A small camera sits in a two-part drum that tilts by hand, 16° up and 10° down. This is the rear half. Origin: middle of the tilt axis, z forward, y up.

- The front half meets it on the plane z = 0. That half is a drum shell of 10 mm radius, 13 mm wide, 10 mm wide inside at the joint, and has a 4.2 mm screw boss at y = −6.7.
- A 2 x 6 mm tapping screw comes from behind.
- The drum turns in two 3.4 mm round bearings, each 1.6 mm long, whose inner faces are 13.8 mm apart.
- A foam pad rubs on the drum's underside with a few newtons.
- The camera, 8.5 mm square, lies in the front half with its back at z = 2.7. It must not drop off its seat.
- Its flat flex leaves at the top rear and needs an opening at least 6 mm wide.

Yearly need: 100,000.

A closed drum in one piece could not be cored, and the camera could not get into it. Split on the axis of its pins, each half carries half-round pins and leaves a straight-pull mould, here in ABS. The pins are 3.2 mm across and reach ±8.4 mm, through nearly the whole length of the bearings. Collars beside the drum leave 0.2 mm to each bearing's face.

The drum's 10 mm radius continues the front half's, so the foam rubs on one round surface. The wall is 1.5 mm.

A post rises to z = 2.6, 0.1 mm behind the camera, so it can't leave its seat yet isn't squeezed. Two tongues, 1.5 mm high, enter the front half with 0.1 mm of play at each side and line up the two halves along the tilt axis.

The screw's head sits in a counterbore over 1.6 mm of plastic, so 4.4 mm of the screw bite in the front. A 7 mm notch at the top lets the flex out.

The model, in build123d:

```python
"""Pod back."""

from math import radians, tan
from build123d import *

DRAFT = 1
RIB_DRAFT = 0.6
RIB = 1.2
CLEAR_D = 2.4
HEAD_ROOM_D = 4.2
POD_R = 10
POD_W = 13
POD_WALL = 1.5
PIN_D = 3.2
PIN_END = 8.4
CHEEK_X = 6.9
CAMERA_BACK = 2.7
POD_SCREW_Y, POD_TONGUE_Y = -6.7, 4.5
UP = (Align.CENTER, Align.CENTER, Align.MIN)


def lean(height, draft=DRAFT):
    return height * tan(radians(draft))


def drafted(d, tip, root, mode=Mode.ADD, draft=RIB_DRAFT):
    """A round boss or cored hole along z: d across at its tip, wider toward its root."""
    radii = (d / 2, d / 2 + lean(abs(root - tip), draft))
    with Locations((0, 0, min(tip, root))):
        Cone(*(radii if root > tip else radii[::-1]), abs(root - tip), align=UP, mode=mode)


def round_bar(d, z0, z1, mode=Mode.ADD):
    """A plain pin or hole along z."""
    with Locations((0, 0, min(z0, z1))):
        Cylinder(d / 2, abs(z1 - z0), align=UP, mode=mode)


def half_barrel(side):
    """One half of the pod's drum with its half pins: side 1 is the front."""
    with BuildPart() as room:
        with BuildSketch():
            Rectangle(POD_W - 2 * POD_WALL, 3 * POD_R)
        extrude(amount=side * POD_R, taper=DRAFT)
        Cylinder(POD_R - POD_WALL, 2 * POD_W, rotation=(0, 90, 0), mode=Mode.INTERSECT)
    with BuildPart() as half:
        with BuildSketch():
            Rectangle(POD_W, 3 * POD_R)
        extrude(amount=side * (POD_R + 1), taper=DRAFT)
        Cylinder(POD_R, 2 * POD_W, rotation=(0, 90, 0), mode=Mode.INTERSECT)
        Cylinder(PIN_D / 2, 2 * PIN_END, rotation=(0, 90, 0))
        Cylinder(2.8, 2 * (CHEEK_X - 0.2), rotation=(0, 90, 0))
        split(bisect_by=Plane.XY, keep=Keep.TOP if side > 0 else Keep.BOTTOM)
        add(room.part, mode=Mode.SUBTRACT)
    return half.part


def pod_boss(d, side):
    with BuildPart() as boss:
        with Locations((0, POD_SCREW_Y)):
            drafted(d, 0, side * POD_R, draft=DRAFT)
        Cylinder(POD_R - 0.5, POD_W, rotation=(0, 90, 0), mode=Mode.INTERSECT)
    return boss.part


tongue = POD_W / 2 - POD_WALL - 0.1 - RIB / 2
with BuildPart() as back:
    add(half_barrel(-1))
    # Post that keeps the camera on its seat
    drafted(2.6, CAMERA_BACK - 0.1, -POD_R + 1, draft=DRAFT)
    add(pod_boss(HEAD_ROOM_D + 2, -1))
    # Ribs whose tongues set the front on the back
    with BuildPart():
        with BuildSketch():
            with Locations((tongue + 0.45, POD_TONGUE_Y), (-tongue - 0.45, POD_TONGUE_Y)):
                Rectangle(RIB + 0.9, RIB)
        extrude(amount=-POD_R, taper=-DRAFT)
        Cylinder(POD_R - 0.5, POD_W, rotation=(0, 90, 0), mode=Mode.INTERSECT)
    with BuildSketch():
        with Locations((tongue, POD_TONGUE_Y), (-tongue, POD_TONGUE_Y)):
            Rectangle(RIB, RIB)
    extrude(amount=POD_WALL, taper=4)
    with Locations((0, POD_SCREW_Y)):
        drafted(HEAD_ROOM_D, -1.6, -POD_R, Mode.SUBTRACT, DRAFT)
        round_bar(CLEAR_D, 0, -POD_R, Mode.SUBTRACT)
    # Notch for the flex
    with BuildSketch():
        with Locations((0, POD_R)):
            Rectangle(7, 5.4)
    extrude(amount=-POD_R, taper=-DRAFT, mode=Mode.SUBTRACT)

result = back.part
```
